On a ladling robot the turret turns 150° either way round a fixed upright tube of 45 mm outside diameter, and this part, fixed to that tube, tells two inductive switches that the turret has gone too far. The M12 switches ride on the turret, pointing inward at +165° and −165° from the middle of travel, with their faces 102 mm from the axis and a range of 4 mm; each must trip at 152°. The tube ends 9 mm above the switches' centre line, the part's angle has to be set at assembly, nothing loads it, and 40 are needed a year.

An inductive switch wants steel in front of it, so this is a flat cam, laser-cut from 8 mm S235. One lobe serves both switches. It spans 26°, and since 165 − 13 = 152, its edges arrive at the right angle in both directions.

The lobe's radius is 100 mm, which leaves 2 mm to the faces, half the switches' range. Its rim is about 45 mm long, well over the 12 mm face, but only 8 mm high, so it covers 78% of the face and shortens the range somewhat. Even if the range shrank as much, to 3.1 mm, the 2 mm gap would lie within it. With the plate's middle on the switches' centre line, its top stays 5 mm below the tube's end.

The bore is 45.3 mm, so the cam slides on and turns to any angle. One M5 set screw through the hub's edge then holds it. The hub's radius of 35 mm gives that thread 12 mm of length.

CAD program (OpenSCAD, mm):

```openscad
// Swivel cam.

$fn = 360;

eps = 0.01;

CABLE_TUBE = 45;
CAM_T = 8;

SWIVEL_SWITCHES = [100, 146, 0, [-165, 165]];
LOBE = 26;

hub = 35;

function polar(r, angle) = [r * cos(angle), r * sin(angle)];

function arc(r, from, to) =
    let (steps = ceil($fn * (to - from) / 360))
    [for (i = [0:steps]) polar(r, from + (to - from) * i / steps)];

module radial(r, angle, z) {
    rotate([0, 0, angle])
        translate([r, 0, z])
            rotate([0, 90, 0])
                children();
}

// Hole going down from the origin
module drilled(d, depth) {
    translate([0, 0, -depth])
        cylinder(d = d, h = depth + eps);
}

module cam_outline(hub, lobe, angle) {
    polygon(concat(
        arc(lobe, angle - LOBE / 2, angle + LOBE / 2),
        arc(hub, angle + 40, angle + 320)
    ));
}

module cam() {
    difference() {
        linear_extrude(CAM_T)
            cam_outline(hub, SWIVEL_SWITCHES[0], SWIVEL_SWITCHES[2]);

        translate([0, 0, CAM_T])
            drilled(CABLE_TUBE + 0.3, CAM_T + eps);

        radial(hub, 180, CAM_T / 2)
            drilled(5, hub);
    }
}

cam();
```
